The lower housing of a toy's radio handset lies in a child's hands and holds three AAA cells (10.5 x 44.5 mm). Datum is the joint with the upper housing, Y toward the antenna; the joint's outline is 110 mm wide and runs from Y -41 to 25. Six posts, 4.8 mm wide, come down 7 mm past the joint at (±45, -29.6), (±45.5, 15.4) and (±12, 14), for 2.3 x 8 mm screws from below. A circuit board lies 0.5 mm above the joint and is pressed by thumbs at (±9.2, -16), between its distant supports. A 6.8 mm antenna ferrule leaves at X 0 on the joint, with a flange from Y 20.9 to 23. The battery door, 53 x 49 mm and 1.4 thick, hooks in at X ±12 and is screwed at Y 12.3. Contact plates, 0.5 mm thick, have 3 mm tabs to bend over; each cell is pressed by 3.6 N. The whole handset should stay under 40 mm deep. 100,000 a year.

Depth decides this housing. The cell pocket takes 12.6 mm with the door's thickness, its roof 1.4 mm, and 3 mm remain up to the joint for leads and solder: 17 mm in all. The cells lie side by side across the middle, so the grips at either end stay free.

It is injection moulded in ABS with a 1.4 mm wall. The sides lean in by 4 degrees and end in a chamfer, which draws well and suits the hand. The pocket is formed from outside and is 50 mm long, enough for a cell, two contact plates and a spring. Slots in its roof take the contacts' tabs, and low ribs part the cells. A plain pocket wouldn't show which way round a cell goes, though the middle one lies opposite to its neighbours; a reversed cell is charged by the others and may leak. So the roof bears each cell's outline with plus, minus and 1.5 V; the outer cells have their plus toward +X, the middle one toward -X. The marks are sunk by 0.3 mm, which leaves 1.1 mm of roof. Raised ones would lift the cells, and take as much of the 0.7 mm that a 10.5 mm cell has to spare under the door.

Six wells take the screw heads, and sockets in their bosses locate the posts. Two lie beside the antenna, where a half hole in the wall and one in a rib clamp the ferrule and trap its flange. A cross rib stands 0.5 mm past the joint and props the board under the middle keys.

The model, in build123d:

```python
"""Handset bottom."""

import math
from build123d import *

WALL = 1.4
DRAFT = 0.8
BOSS_DRAFT = 0.6
TALL = 45  # ribs and bosses run up into the shell
PILOT_D = 1.85
CLEAR_D = 2.6
POST_D, WELL_D, WELL_BOSS_D, SPIGOT = 4.8, 5, 7.4, 1
SCREW_SEAT = SPIGOT + WALL
LEFT, RIGHT = 1, -1
CELL_PITCH = 10.9
BAY_X, BAY_Y, BAY_DEEP = 25, 16.5, 12.6
DOOR_X, DOOR_Y0, DOOR_Y1, DOOR_SCREW_Y, DOOR_SEAT, HOOK_X = 27, -22.5, 27, 21.8, 3.4, 12
CONTACT_T = 0.5
TAB_W = 3
MARK_DEEP = 0.3
CELL_SHAPE = ((-17.5, -4.2), (17, -4.2), (17, -1.5), (18, -1.5), (18, 1.5), (17, 1.5), (17, 4.2), (-17.5, 4.2))  # a cell at four fifths of its size, plus toward +X
PLUS = ((0.3, -1.4), (0.3, -0.3), (1.4, -0.3), (1.4, 0.3), (0.3, 0.3), (0.3, 1.4))
VOLTS = (((3.9, -1.9), (4.5, -1.9), (4.5, 1.9), (3.9, 1.9)), ((2.5, -1.9), (3.1, -1.9), (3.1, -1.3), (2.5, -1.3)),
         ((1.8, -1.9), (-0.4, -1.9), (-0.4, 0.3), (1.2, 0.3), (1.2, 1.3), (-0.4, 1.3), (-0.4, 1.9), (1.8, 1.9), (1.8, -0.3), (0.2, -0.3), (0.2, -1.3), (1.8, -1.3)),
         ((-2.9, -1.9), (-1.8, 1.9), (-2.45, 1.9), (-3.2, -0.7), (-3.95, 1.9), (-4.6, 1.9), (-3.5, -1.9)))  # 1.5 V in mirror writing, as the finished shell is mirrored
HANDSET_DEEP = 17
HANDSET = ((18, -41), (22, -38), (49.5, -39), (54, -34), (55, -16), (53.6, -13), (53.6, 9), (55, 12), (55, 18), (49, 24.5), (29, 25), (22, 23), (15, 23), (12, 25))
HANDSET_CHAMFER = 3.4
HANDSET_SCREWS = tuple((s * x, y, 6) for x, y in ((45, -29.6), (45.5, 15.4), (12, 14)) for s in (LEFT, RIGHT))  # the last two, under the door, clamp the antenna
HANDSET_BAY_Y, SENDER_Z = -9.5, 0.5
SENDER = ((49, -24), (49, 9.6), (38, 14), (19, 14), (15, 11), (9, 11), (9, 19))
SMALL_KEY_AT = (9.2, -16)
ANTENNA_ROOT = 25
FERRULE_D = 6.8
FERRULE_TAIL = SENDER[-1][1] + 0.2
FERRULE_FLANGE = (20.9, 23)


def tan(degrees):
    return math.tan(math.radians(degrees))


def both(points):
    """An outline from its right half, given from the bottom up."""
    return (*points, *((-x, y) for x, y in reversed(points) if x))


def rect(x0, x1, y0, y1):
    return ((x0, y0), (x1, y0), (x1, y1), (x0, y1))


def corners(points, z, grow=0.0, r=0.0):
    """The outline at height z, grown all round: for each corner the start, middle and end of its rounding."""
    pts = [Vector(x, y, z) for x, y in points]
    if sum(a.cross(b).Z for a, b in zip(pts, pts[1:] + pts[:1])) < 0:
        pts.reverse()
    out = []
    for a, p, b in zip(pts[-1:] + pts, pts, pts[1:] + pts[:1]):
        n1, n2 = ((v - u).normalized().cross(Vector(0, 0, 1)) for u, v in ((a, p), (p, b)))
        mitre = (n1 + n2) / (1 + n1.dot(n2))
        convex = math.copysign(1, n1.cross(n2).Z)
        radius = convex * max(r + convex * grow, 0.25) if r else 0
        out.append([p + mitre * (grow - radius) + n * radius for n in (n1, mitre.normalized(), n2)])
    return out


def contour(points, z, grow, r):
    arcs = corners(points, z, grow, r)
    return Wire([e for this, after in zip(arcs, arcs[1:] + arcs[:1]) for e in (Edge.make_three_point_arc(*this), Edge.make_line(this[2], after[0]))])


def faceted(points, levels, slope=0.0):
    """A solid of flat faces through the outline at several levels (z, grow), which fall by the slope along Y."""
    rings = [[c[0] - Vector(0, 0, c[0].Y * tan(slope)) for c in corners(points, *level)] for level in levels]
    sides = [(a[k - 1], a[k], b[k], b[k - 1]) for a, b in zip(rings, rings[1:]) for k in range(len(a))]
    return Solid(Shell([Face(Wire.make_polygon(face)) for face in (rings[0], *sides, rings[-1])])).fix()


def prism(points, z0, z1, grow=0.0, r=0.0, draft=DRAFT):
    """The outline drawn from z0, where it holds, to z1; it narrows on the way by the draft."""
    levels = ((z0, grow), (z1, grow - abs(z1 - z0) * tan(draft)))
    return Solid.make_loft([contour(points, *level, r) for level in levels], True) if r else faceted(points, levels)


def rib(points, tip=0.0, grow=0.0, r=0.0):
    """A wall that hangs from the shell down to its tip."""
    whole = tip == 0
    return prism(points, -2 if whole else tip, TALL, grow - 2 * tan(DRAFT) * whole, r, -DRAFT)


def peg(at, d, z0, z1, draft=DRAFT):
    """A round of diameter d at z0, which narrows toward z1 by the draft."""
    plane = Plane((*at, z0), (1, 0, 0), (0, 0, z1 - z0))
    if draft:
        return Solid.make_cone(d / 2, d / 2 - abs(z1 - z0) * tan(draft), abs(z1 - z0), plane)
    return Solid.make_cylinder(d / 2, abs(z1 - z0), plane)


def lying(profile, half=False):
    """A profile (radius, y) turned about Y: all round, or only the half above the parting."""
    points = [(-r, y, 0) if half else (0, y, -r) for r, y in profile]
    return Solid.revolve(Face(Wire.make_polygon(points)), 180 if half else 360, Axis.Y)


def bore(d, y0, y1, grow=0.0):
    """A round along Y whose ends are slightly pointed, as draft."""
    r = d / 2 + grow
    return lying(((0, y0 - grow - r * tan(2)), (r, y0 - grow), (r, y1 + grow), (0, y1 + grow + r * tan(2))))


def turned(profile):
    """A profile (radius, z) turned about Z."""
    return Solid.revolve(Face(Wire.make_polygon([(r, 0, z) for r, z in profile])), 360, Axis.Z)


def roof(room, x, y):
    """The height of a room at a place."""
    return max(p.Z for p, _ in room.find_intersection_points(Axis((x, y, 0), (0, 0, 1))))


def boss(at, d, tip=0.0):
    """A round that hangs from the shell down to its tip."""
    under = 2 * (tip <= 0)
    return peg(at, d - 2 * under * tan(BOSS_DRAFT), tip - under, TALL, -BOSS_DRAFT)


def pilot(at, mouth, end):
    """The hole for a thread-forming screw, with its lead-in and draft."""
    way, r = math.copysign(1, end - mouth), PILOT_D / 2
    return Pos(*at) * turned(((0, mouth - way), (r + 0.3, mouth - way), (r + 0.3, mouth), (r, mouth + 0.4 * way), (r - abs(end - mouth) * tan(BOSS_DRAFT), end), (0, end)))


def well(at, level, socket=True, hole=CLEAR_D):
    """The well for a screw's head, its floor, and the socket for the post of the other half."""
    seat, r = level + SCREW_SEAT, POST_D / 2 + 0.1
    foot = ((r + 0.2, level - 1), (r + 0.2, level), (r, level + 0.3), (r, level + SPIGOT)) if socket else ()
    floor = level + SPIGOT if socket else level - 1
    return Pos(*at) * turned(((0, level - 1), *foot, (hole / 2, floor), (hole / 2, seat), (WELL_D / 2, seat), (WELL_D / 2 + TALL * tan(BOSS_DRAFT), seat + TALL), (0, seat + TALL)))


def screw_tips(screws, wells):
    return [((x, y), WELL_BOSS_D, level) if wells else ((x, y), POST_D, -level - SPIGOT) for x, y, level in screws]


def screw_bosses(screws, wells):
    return [boss(*tip) for tip in screw_tips(screws, wells)]


def screw_holes(screws, wells, room):
    """Wells in the half that takes the heads; pilots, cored down to the wall, in the other."""
    return [well(at, tip) if wells else pilot(at, tip, min(roof(room, *at) - 0.3, tip + 9.5 * PILOT_D)) for at, _, tip in screw_tips(screws, wells)]


def hollowed(skin, rooms, ribs):
    """The skin less its rooms, with ribs and bosses left standing in them."""
    with BuildPart() as room:
        for body in rooms:
            add(body)
        for feature in ribs:
            add(feature, mode=Mode.SUBTRACT)
    return skin - room.part


def pair(shape):
    """A feature and its mirror on the other side."""
    return [shape, shape.mirror(Plane.YZ)]


def door_outline():
    return rect(-DOOR_X, DOOR_X, DOOR_Y0, DOOR_Y1)


def bay_pockets(grow=0.0):
    """Recess for the door, pocket for the cells and seat for the door's screw boss."""
    return [prism(door_outline(), -WALL - grow, 9, grow, 2, -DRAFT),
            prism(rect(-BAY_X, BAY_X, -BAY_Y, BAY_Y), -BAY_DEEP - grow, 9, grow, 0, -BOSS_DRAFT),
            prism(rect(-4, 4, BAY_Y - 2, DOOR_SCREW_Y + 4), -DOOR_SEAT - grow, 9, grow, 0, -DRAFT)]


def bay_walls():
    return [*bay_pockets(WALL), peg((0, DOOR_SCREW_Y), POST_D, -BAY_DEEP, 0, -BOSS_DRAFT)]


def hook_holes(grow=0.0):
    return pair(prism(rect(HOOK_X - 3.3, HOOK_X + 3.3, DOOR_Y0 - 2.4, DOOR_Y0 + 4.3), -WALL, -2 * WALL - 1, grow, 0, -DRAFT))


def cell_marks():
    """Sunk into the roof at each cell: its outline with plus, minus and 1.5 V. The middle cell lies opposite to its neighbours."""
    def sunk(points, x=0):
        return Pos(x, 0) * prism(points, -BAY_DEEP - MARK_DEEP, 0.2 - BAY_DEEP, draft=-10)

    marks = []
    for y, way in ((-CELL_PITCH, 1), (0, -1), (CELL_PITCH, 1)):
        outline = [(way * u, v) for u, v in CELL_SHAPE]
        ring = sunk(outline) - prism(outline, -BAY_DEEP - 1, 1 - BAY_DEEP, -0.4, draft=10)
        marks += [Pos(0, y) * mark for mark in (ring, sunk(both(PLUS), 13 * way), sunk(rect(-1.4, 1.4, -0.3, 0.3), -13 * way), *(sunk(sign) for sign in VOLTS))]
    return marks


def bay_cuts():
    door, cells, seat = bay_pockets()
    dividers = [prism(rect(-16, 16, y - 0.6, y + 0.6), 2.4 - BAY_DEEP, -BAY_DEEP - 1, draft=-DRAFT) for y in (-CELL_PITCH / 2, CELL_PITCH / 2)]
    slots = [Solid.make_box(CONTACT_T + 0.1, TAB_W + 0.2, 4, Plane((x, k * CELL_PITCH - TAB_W / 2 - 0.1, -BAY_DEEP - 4))) for x in (-BAY_X, BAY_X - CONTACT_T - 0.1) for k in (-1, 0, 1)]
    return [door, cells - dividers, seat, pilot((0, DOOR_SCREW_Y), -DOOR_SEAT, 1.2 - BAY_DEEP), *hook_holes(), *slots, *cell_marks()]


def antenna_seat(grow=0.0):
    """The half holes in wall and rib that clamp the ferrule."""
    return bore(FERRULE_D, FERRULE_TAIL - 0.4, ANTENNA_ROOT + 1, grow)


def antenna_rib():
    return rib(rect(-6, 6, FERRULE_TAIL + 0.1, FERRULE_FLANGE[0] - 0.15))


def handset_tray(wall=0.0):
    knee, floor = HANDSET_DEEP - HANDSET_CHAMFER - wall / 2, HANDSET_DEEP - wall
    side = -wall - knee * tan(4)
    levels = ((-1 if wall else 0, -wall), (knee, side), (floor, side - (floor - knee) * 0.5))
    return faceted(both(HANDSET), levels)


bay = Pos(0, HANDSET_BAY_Y, HANDSET_DEEP)
rib_foot = rib(rect(-6.6, 6.6, HANDSET_BAY_Y + DOOR_Y1 - 1, ANTENNA_ROOT), HANDSET_DEEP - 2 * WALL - 0.2)
with BuildPart() as shell:
    add(hollowed(handset_tray(), [handset_tray(WALL)], [*(bay * wall for wall in bay_walls()), antenna_rib(), rib_foot, *screw_bosses(HANDSET_SCREWS, True)]))
    add(prism(rect(-14, 14, SMALL_KEY_AT[1] - 0.6, SMALL_KEY_AT[1] + 0.6), -SENDER_Z, HANDSET_DEEP - BAY_DEEP - WALL, draft=-DRAFT))  # props the board under the middle keys
    add([bay * cut for cut in bay_cuts()], mode=Mode.SUBTRACT)
    add([*screw_holes(HANDSET_SCREWS, True, None), antenna_seat()], mode=Mode.SUBTRACT)
    mirror(about=Plane.XY, mode=Mode.REPLACE)

result = shell.part
```
